Cooling-air passage inside a drone's hood. Datum: top of the floor plate at mid-body; x rearward, z up, mm.

- Hood, lowered from above: front wall x −105, rear wall x 108.6, roof z 91.6. Air enters through a 69 bore at y 0, z 46, and leaves through slots at y −16.5 to 39, z 64 to 86.
- Carries an 80 × 80 × 25 fan on that inlet axis, screws 71.5 apart.
- Heat sink: x −60 to 57; base top z 70.5, y ±47.5; fins to z 89.5, y ±40.1; M2.5 threads at x −46.5 and 43.5, y ±45. It sheds 83 W.
- Rain comes in with the air. It may leave only through floor holes, 8.6 across, at x −99, y ±25; the floor is 2 thick.
- Keep clear: circuit board from x −70 rearward, low down; power module under the rear channel, x 65 to 93, y −6 to 50, top z 62.5; the hood's front corner blocks, y beyond ±42.5, low down; cables at the rear, y below −20.
- A 45 g controller, 44 square, stands on top at x 72.5, y 6, up through a 49 × 60 opening in the hood's roof, centred at x 72.5, y 0.
- 150 yearly.

All the air must pass the fins, and none of the rain may reach the electronics. That makes one closed channel with turns and a drain, a shape I would otherwise have to mould in several pieces. At 150 a year it is printed in ASA, on its roof, with 1.6 mm walls.

The fan sits in a well at the front. Behind its 3 mm plate the air turns up through a gap about 14 mm wide, and drops fall into a trap. A low slot lets them back into a tray, whose two spouts end 4 mm below the floor. Small hoods over the spouts stop a wire pushed in from outside.

The sink's base is the channel's floor. The roof clears the fins by 0.2 mm, so little air slips over them. At the rear the channel narrows to leave room for the cables, and a vane props the roof under the controller. Both ends stop 1.4 mm short of the hood, for foam seals.

Three screws and a peg hold the fan, since no driver reaches the fourth corner.

The part in build123d (millimetres):

```python
"""Air duct. Leads all of the fan's air through the fins and out again, past no electronics, and drains the rain in it through the floor.
Here z counts from the ground: the top of the floor plate, the brief's datum, is at z 98. x and y are the brief's.
Gaskets seal both ends on the hood; the duct's seams on the sink, and the screws that hold the sink on the power converter under it, are bedded in silicone.
About 4.5 L/s pass, for 0.49 K/W: at 2 kW and 35 C the converter reaches 76 C."""

import math
from collections import namedtuple
from build123d import *

X = (1, 0, 0)
Z = (0, 0, 1)
NX, NY, NZ = (-1, 0, 0), (0, -1, 0), (0, 0, -1)
FOOT = (Align.CENTER, Align.CENTER, Align.MIN)
BOTH = (-1, 1)
CLEAR = {2.5: 2.9, 3: 3.4, 4: 4.5, 6: 6.6}
LEAD = 0.4  # lead-in of bores


def corners(x, y, at=(0, 0)):
    return [(at[0] + i * x, at[1] + j * y) for i in BOTH for j in BOTH]


BOX_X = 111
BOX_LOW = 96
BOX_TOP = 192
BOX_WALL = 2.4
FRONT_WALL = 6  # carries grille and filter
BOX_PLAY = 0.3
GRILLE_Z = 144
OUTLET_Z = (162, 184)
Grommet = namedtuple("Grommet", "hole bore panel flange lip")
FAN_GROMMET = Grommet(8, 3, 1.5, 11, 1.5)
DECK_T = 2
DECK_TOP = BOX_LOW + DECK_T
UPPER_Z = 148
BRICK_X, BRICK, BRICK_FEET, PAD_T = -1.5, (117, 61, 13), 2, 0.5
BRICK_Z = UPPER_Z + DECK_T + BRICK_FEET
SINK_L = BRICK[0]
SINK_Y = 47.5
SINK_BASE = 3
SINK_Z, SINK_SCREWS = BRICK_Z + BRICK[2] + PAD_T, corners(45, 45)
Fan = namedtuple("Fan", "side deep pitch hole flange duct hub struts strut")
INLET_FAN = Fan(80, 25, 71.5, 4.3, 4, 76.4, 35, 4, 3)
DUCT_Y, DUCT_WALL, DUCT_EAR, DUCT_SEAM, DUCT_PLATE, DUCT_SILL = 40.6, 1.6, 2.5, 0.2, 3, 163
DUCT_TOP, DUCT_FOOT = BOX_TOP - BOX_WALL - BOX_PLAY, SINK_Z + SINK_BASE
SEAL_W = 3
SEAL_GAP = 1.4
DUCT_MOUTH, DUCT_END, DUCT_OUT = FRONT_WALL - BOX_X + SEAL_GAP, BOX_X - BOX_WALL - SEAL_GAP, DUCT_Y + DUCT_WALL
FAN_BACK, FAN_WAY, FAN_PEG, FAN_LEAD = DUCT_MOUTH + INLET_FAN.deep, 76, 4, (-89.5, 169)  # its lead's x and z
TRAP_X, TRAP_Y, TRAP_LOW, TRAP_DRAIN = -74.2, 13, 102, (8, 1.8)  # behind the fan the air turns up and the rain runs down
TRAY_Z, KERB_Z = DECK_TOP + BOX_PLAY + DUCT_WALL, GRILLE_Z - INLET_FAN.side / 2 - BOX_PLAY
SPOUTS, SPOUT_D, SPOUT_BORE, SPOUT_END, HOOD = [(-99, s * 25) for s in BOTH], 8, 5, 92, (11, 10, 2)  # the tray drains through the floor; hoods stop a wire
TUNNEL_X, TUNNEL_Y = 72, -18  # from there on the duct leaves room for the looms
OUTLET_Y = (TUNNEL_Y + DUCT_Y) / 2
OUTLET_SEAL = ((TUNNEL_Y - DUCT_WALL, DUCT_OUT), (DUCT_SILL - SEAL_W, OUTLET_Z[1] + SEAL_W))
FAN_SCREWS = [(FAN_BACK + DUCT_PLATE, i * INLET_FAN.pitch / 2, GRILLE_Z + j * INLET_FAN.pitch / 2) for i, j in ((-1, -1), (1, -1), (1, 1))]  # no driver reaches the fourth corner, which has a peg


def toward(at, way):
    """A place whose z points along way."""
    return Location(Plane(at, z_dir=way))


def rod(at, way, d, length, mode=Mode.ADD):
    with Locations(toward(at, way)):
        Cylinder(d / 2, length, align=FOOT, mode=mode)


def block(xs, ys, zs, mode=Mode.ADD):
    with Locations((sum(xs) / 2, sum(ys) / 2, sum(zs) / 2)):
        Box(*(abs(p[1] - p[0]) for p in (xs, ys, zs)), mode=mode)


def hole(at, way, d, depth, lead=0):
    rod(at, way, d, depth, Mode.SUBTRACT)
    if lead:
        with Locations(toward(at, way)):
            Cone(d / 2 + lead, d / 2, lead, align=FOOT, mode=Mode.SUBTRACT)


def grommet_seat(at, way, grommet, wall):
    """A hole, in a wall that is thinned to the grommet's groove from the side where way enters."""
    hole(at, way, grommet.flange + 2, wall - grommet.panel)
    hole(at, way, grommet.hole, wall)


def pad(length, width, radius, at=(0, 0), z=0):
    with BuildSketch(Plane.XY.offset(z)) as sketch:
        with Locations(at):
            RectangleRounded(length, width, radius)
    return sketch.sketch


def air_way(grown):
    """The room of the cooling air, from the fan to the rear flange, grown by a wall; the heat sink is its floor."""
    start, front, back = FAN_BACK + DUCT_PLATE, BRICK_X - SINK_L / 2 - DUCT_SEAM - DUCT_WALL + grown, BRICK_X + SINK_L / 2 + DUCT_SEAM
    rear = DUCT_END - DUCT_PLATE + grown
    y, low, roof, slant = DUCT_Y + grown, TRAP_LOW - grown, DUCT_TOP - DUCT_WALL, grown * math.tan(math.radians(22.5))
    side = [(start, low), (TRAP_X + grown, low), (front, BRICK_Z), (front, DUCT_FOOT), (back, DUCT_FOOT), (back, DUCT_FOOT - grown), (rear, DUCT_SILL - grown),
            (rear, roof + grown), (start, roof + grown)]
    half = [(TRAP_Y + slant, low), (y, TRAP_LOW + DUCT_Y - TRAP_Y - slant), (y, BOX_TOP)]
    plan = [(start, -y), (back + grown, -y), (TUNNEL_X + grown, TUNNEL_Y - grown), (BOX_X, TUNNEL_Y - grown), (BOX_X, y), (start, y)]
    with BuildPart() as way:
        for plane, outline, mode in ((Plane.XZ, side, Mode.ADD), (Plane.YZ, half + [(-u, z) for u, z in half[::-1]], Mode.INTERSECT), (Plane.XY, plan, Mode.INTERSECT)):
            with BuildSketch(plane):
                Polygon(*dict.fromkeys(outline), align=None)
            extrude(amount=BOX_TOP, both=True, mode=mode)
    return way.part


kerb, under = DUCT_MOUTH + DUCT_WALL, TRAY_Z - DUCT_WALL
(left, right), (sill, _) = OUTLET_SEAL
with BuildPart() as room:
    add(air_way(0))
    block((DUCT_END - DUCT_PLATE, DUCT_END), (left + SEAL_W, right - SEAL_W), (DUCT_SILL, OUTLET_Z[1]))
    block((BRICK_X + SINK_L / 2 + DUCT_PLATE, DUCT_END - DUCT_PLATE - 1), (OUTLET_Y - DUCT_WALL / 2, OUTLET_Y + DUCT_WALL / 2), (DUCT_SILL, DUCT_TOP), Mode.SUBTRACT)  # a vane props the roof under the flight controller
with BuildPart() as duct:
    add(air_way(DUCT_WALL))
    block((DUCT_END - DUCT_PLATE, DUCT_END), (left, right), (sill, DUCT_TOP - DUCT_WALL))
    block((DUCT_MOUTH, FAN_BACK + DUCT_PLATE), (-DUCT_OUT, DUCT_OUT), (under, DUCT_TOP))
    block((kerb, FAN_BACK), (-DUCT_Y, DUCT_Y), (TRAY_Z, DUCT_TOP - DUCT_WALL), Mode.SUBTRACT)  # the fan's well, whose floor is a tray with two drains
    block((DUCT_MOUTH, kerb), (-DUCT_Y, DUCT_Y), (KERB_Z, 2 * GRILLE_Z - KERB_Z), Mode.SUBTRACT)
    for x, y in SPOUTS:
        rod((x, y, under), NZ, SPOUT_D, under - SPOUT_END)
        chamfer(duct.edges().group_by(Axis.Z)[0].sort_by_distance((x, y, SPOUT_END))[0], LEAD)
        hole((x, y, SPOUT_END), Z, SPOUT_BORE, TRAY_Z - SPOUT_END)
        for wall, mode in ((DUCT_WALL, Mode.ADD), (0, Mode.SUBTRACT)):
            block((kerb, kerb + HOOD[0]), (y - HOOD[1] / 2 - wall, y + HOOD[1] / 2 + wall), (TRAY_Z, TRAY_Z + HOOD[2] + wall), mode)
    for u, v in SINK_SCREWS:
        extrude(pad(9, 2 * (SINK_Y - abs(v)) + 2, 1, (BRICK_X + u, v - math.copysign(1, v)), DUCT_FOOT), DUCT_EAR)
        hole((BRICK_X + u, v, DUCT_FOOT), Z, CLEAR[2.5], DUCT_EAR)
    add(room.part, mode=Mode.SUBTRACT)
    hole((FAN_BACK, 0, GRILLE_Z), X, FAN_WAY, DUCT_PLATE)
    block((FAN_BACK, FAN_BACK + DUCT_PLATE), (-TRAP_DRAIN[0] / 2, TRAP_DRAIN[0] / 2), (TRAP_LOW, TRAP_LOW + TRAP_DRAIN[1]), Mode.SUBTRACT)
    for at in FAN_SCREWS:
        hole(at, NX, 5.3, DUCT_PLATE, 1.2)
    hole((DUCT_END, *FAN_SCREWS[-1][1:]), NX, 8.2, DUCT_PLATE)  # the upper fan screw goes in through the outlet
    with Locations(toward((FAN_BACK, -INLET_FAN.pitch / 2, GRILLE_Z + INLET_FAN.pitch / 2), NX)):
        Cone(FAN_PEG / 2, FAN_PEG / 2 - LEAD, INLET_FAN.flange, align=FOOT)
    grommet_seat((FAN_LEAD[0], DUCT_OUT, FAN_LEAD[1]), NY, FAN_GROMMET, DUCT_WALL)

result = duct.part
```
